In a motor's optical encoder this body joins the running hub's bearings to the reading board. Heights count rearward from the face of a thin steel leaf, which alone keeps the body from turning and is fixed to it by M2.5 screws from the front, 19 mm to each side of the axis. Two 10 × 19 × 5 bearings, bonded in, lie at −5.3 to −0.3 mm and at 1.2 to 6.2 mm, with a wave washer of 20 N between them. The hub carries a 20 mm flange from 9.2 mm and a 33 mm glass disc at 11.2 to 12.2 mm. The board, 50 mm across, lies at 13.7 mm; on a 43 mm circle it has M2.5 screws at 90° (up, seen from the rear), 205° and 325° and 2.5 mm dowels at 145° and 300°. An infrared lamp, 6 mm across and 7.5 long, shines rearward through the disc 14.5 mm below the axis. The nose passes through a 29 mm hole in the leaf and enters a 32 mm hole. It works at about 100 °C, and 6,000 are needed yearly.

Disc and detector must stay aligned, so one casting holds the bearings, the lamp and the board. A380 die-casts into this cup with its bosses. Seat and pads are then turned in one chucking, and the board's face and dowel holes are milled from them.

The bearing seat is 19.02 mm, which leaves room for the adhesive, and ends at 6.2 mm against a lip with a 16.5 mm bore. The lip sets the rear bearing's place; the wave washer's force does not rest on it, but closes through both bearings and the hub, whose shoulder and circlip hold the inner rings. The nose round it is 25 mm across, 2 mm clear of the leaf's hole and 3.5 mm clear of the hole it enters.

Only two pads, about 5.7 mm across, touch the leaf; the rest of the floor stands 1.2 mm back, so the leaf can flex. Their bosses take the M2.5 threads.

Five bosses carry the board at 13.7 mm and stay about 2 mm outside the disc. The lamp sits in a 6.1 mm pocket from 2.7 mm up, so its top is 1 mm under the glass. The cup's wall is about 2.2 mm thick at the rim and 3 mm at the floor.

CAD program (build123d, mm):

```python
"""Encoder base."""

import math
from build123d import *

STOCK = 0.6  # left on cast faces that are machined
DRAFT, CORE_DRAFT = 1.5, 3  # outside and inside of die castings
BLEND_R = 0.8  # their inside corners
LEAD_IN = 0.5
PITCH = {2.5: 0.45, 3: 0.5, 4: 0.7, 5: 0.8}
SIDE = 130
FLANGE_T = 15
FRAME_L = 212
FRAME_END = FLANGE_T + FRAME_L
SEAT_Z = 10
SEAT_X = FRAME_END + SEAT_Z
POST_H = 3
LEAF_X = SEAT_X + POST_H
LEAF_T = 0.3
BASE_X = LEAF_X + LEAF_T
BOARD_X = 254
BASE_D, BASE_H, BASE_WALL, BASE_FLOOR, PAD_H, PAD_D, PAD_TOP, PAD_R = 50, BOARD_X - BASE_X, 2.2, 3.7, 1.2, 6, 7, 19
SMALL_BEARING = (10, 19, 5)
SMALL_BEARING_X = 235
BOND = 0.02
SMALL_WAVE = (18.7, 15, 0.2, 1.5)
SMALL_BEARING_2_X = SMALL_BEARING_X + SMALL_BEARING[2] + SMALL_WAVE[3]
LIP_X, LIP_D, LIP_T, BASE_HUB_D = SMALL_BEARING_2_X + SMALL_BEARING[2], 16.5, 1.5, 25
BOARD_PCD = 43
BOARD_ANGLES = (90, 205, 325)
BOARD_BOSS_D = 6
DOWEL_HOLE = 2.49
DOWEL_DEPTH = 4
DOWEL_ANGLES = (145, 300)
TRACK_R, LAMP_D, LAMP_H, LAMP_Z, LAMP_BOSS_H = 14.5, 6, 7.5, 2.7, 7.7
UP = (Align.CENTER, Align.CENTER, Align.MIN)
DOWN = (Align.CENTER, Align.CENTER, Align.MAX)


def polar(radius, angle):
    return radius * math.cos(math.radians(angle)), radius * math.sin(math.radians(angle))


def lean(depth, angle=CORE_DRAFT):
    """What a drafted diameter gains over a depth."""
    return 2 * depth * math.tan(math.radians(angle))


PADS = [polar(PAD_R, a) for a in (0, 180)]
DOWELS = [polar(BOARD_PCD / 2, a) for a in DOWEL_ANGLES]
BOARD_SCREWS = [polar(BOARD_PCD / 2, a) for a in BOARD_ANGLES]


def turned(outline, mode=Mode.ADD, radius=0):
    """Revolves a closed outline about Z; radius rounds its corners off the axis."""
    with BuildSketch(Plane.XZ) as half:
        Polygon(*[(d / 2, z) for d, z in outline], align=None)
        if radius:
            fillet([v for v in half.vertices() if v.X > 0.01], radius)
    revolve(half.sketch, Axis.Z, mode=mode)


def turn_off(outline, clear_z):
    """Removes all between an open outline and the plane clear_z."""
    turned([(outline[0][0], clear_z), *outline, (outline[-1][0], clear_z)], Mode.SUBTRACT)


def drill_depth(size, thread):
    return thread + 3 * PITCH[size]


def tapped(size, thread):
    """A blind tapped hole, down from each current location."""
    core = size - PITCH[size]
    Cylinder(size / 2, thread, align=DOWN, mode=Mode.SUBTRACT)
    Cylinder(core / 2, drill_depth(size, thread), align=DOWN, mode=Mode.SUBTRACT)
    with Locations((0, 0, -drill_depth(size, thread))):
        Cone(0, core / 2, 0.3 * core, align=DOWN, mode=Mode.SUBTRACT)


def blend(part, radius=BLEND_R, within=SIDE):
    """Rounds the inside corners of a casting or a moulding, out to a distance from its axis."""
    normals = {}
    for face in part.faces():
        for edge in face.edges():
            normals.setdefault(edge, []).append(face.normal_at(edge @ 0.5))
    sharp = {edge: n[0] - n[1] for edge, n in normals.items() if len(n) == 2 and n[0].dot(n[1]) < 0.8}
    fillet([edge for edge, way in sharp.items() if math.hypot((edge @ 0.5).X, (edge @ 0.5).Y) < within and part.is_inside(edge @ 0.5 + way * 0.02)], radius)


NOSE_Z, LIP_Z = SMALL_BEARING_X - BASE_X, LIP_X - BASE_X
BASE_SEAT_D = SMALL_BEARING[1] + BOND
BASE_FRONT = [(BASE_SEAT_D - 3, NOSE_Z), (BASE_HUB_D - 2 * LEAD_IN, NOSE_Z), (BASE_HUB_D, NOSE_Z + LEAD_IN), (BASE_HUB_D, 0), (BASE_D, 0)]
BASE_BORE = [(BASE_SEAT_D + 2 * LEAD_IN, NOSE_Z), (BASE_SEAT_D, NOSE_Z + LEAD_IN), (BASE_SEAT_D, LIP_Z), (LIP_D, LIP_Z), (LIP_D, LIP_Z + LIP_T + 1)]
BOARD_TAP = 5.5


def encoder_base_casting():
    skin, top, tip, hub_end = 2 * STOCK, BASE_H + STOCK, NOSE_Z - STOCK, LIP_Z + LIP_T
    room, seat = BASE_D - 2 * BASE_WALL - lean(top, DRAFT), BASE_SEAT_D - skin
    with BuildPart() as casting:
        turned([(0, tip), (BASE_HUB_D + skin, tip), (BASE_HUB_D + skin + lean(PAD_H - tip, 2), PAD_H), (BASE_D, PAD_H), (room + 2 * BASE_WALL, top), (room, top),
                (room - lean(top - BASE_FLOOR), BASE_FLOOR), (BASE_HUB_D + lean(hub_end - BASE_FLOOR, 4), BASE_FLOOR), (BASE_HUB_D, hub_end), (0, hub_end)])
        with Locations([(x, y, BASE_FLOOR) for x, y in BOARD_SCREWS + DOWELS]):
            Cone((BOARD_BOSS_D + lean(10, 2)) / 2, BOARD_BOSS_D / 2 - 0.2, top - BASE_FLOOR, align=UP)
        with Locations([(x, y, PAD_H) for x, y in PADS]):
            Cone(PAD_D / 2 - 0.2, PAD_D / 2, PAD_H + STOCK, align=DOWN)
            Cone(PAD_D / 2 + 1.3, PAD_D / 2 + 0.9, PAD_TOP - PAD_H, align=UP)
        with Locations((0, -TRACK_R, BASE_FLOOR)):
            Cone(LAMP_D / 2 + 2.1, LAMP_D / 2 + 1.8, LAMP_BOSS_H - BASE_FLOOR, align=UP)
        turn_off([(seat, tip), (seat - lean(LIP_Z - NOSE_Z), LIP_Z - STOCK), (LIP_D - skin - lean(LIP_T + STOCK, 5), LIP_Z - STOCK), (LIP_D - skin, hub_end), (0, hub_end)], tip - 1)
        blend(casting.part)
    return casting.part


with BuildPart() as base:
    add(encoder_base_casting())
    turn_off(BASE_FRONT, NOSE_Z - 2)
    turn_off([*BASE_BORE, (0, BASE_BORE[-1][1])], NOSE_Z - 2)
    split(bisect_by=Plane.XY.offset(BASE_H), keep=Keep.BOTTOM)
    with Locations(PADS):
        Hole(2.5 / 2)  # M2.5 through
    with Locations([(x, y, BASE_H) for x, y in BOARD_SCREWS]):
        tapped(2.5, BOARD_TAP)
    with Locations([(x, y, BASE_H) for x, y in DOWELS]):
        Hole(DOWEL_HOLE / 2, DOWEL_DEPTH + 1)
    with Locations((0, -TRACK_R, LAMP_Z)):
        Cylinder(LAMP_D / 2 + 0.05, LAMP_H, align=UP, mode=Mode.SUBTRACT)

result = base.part
```
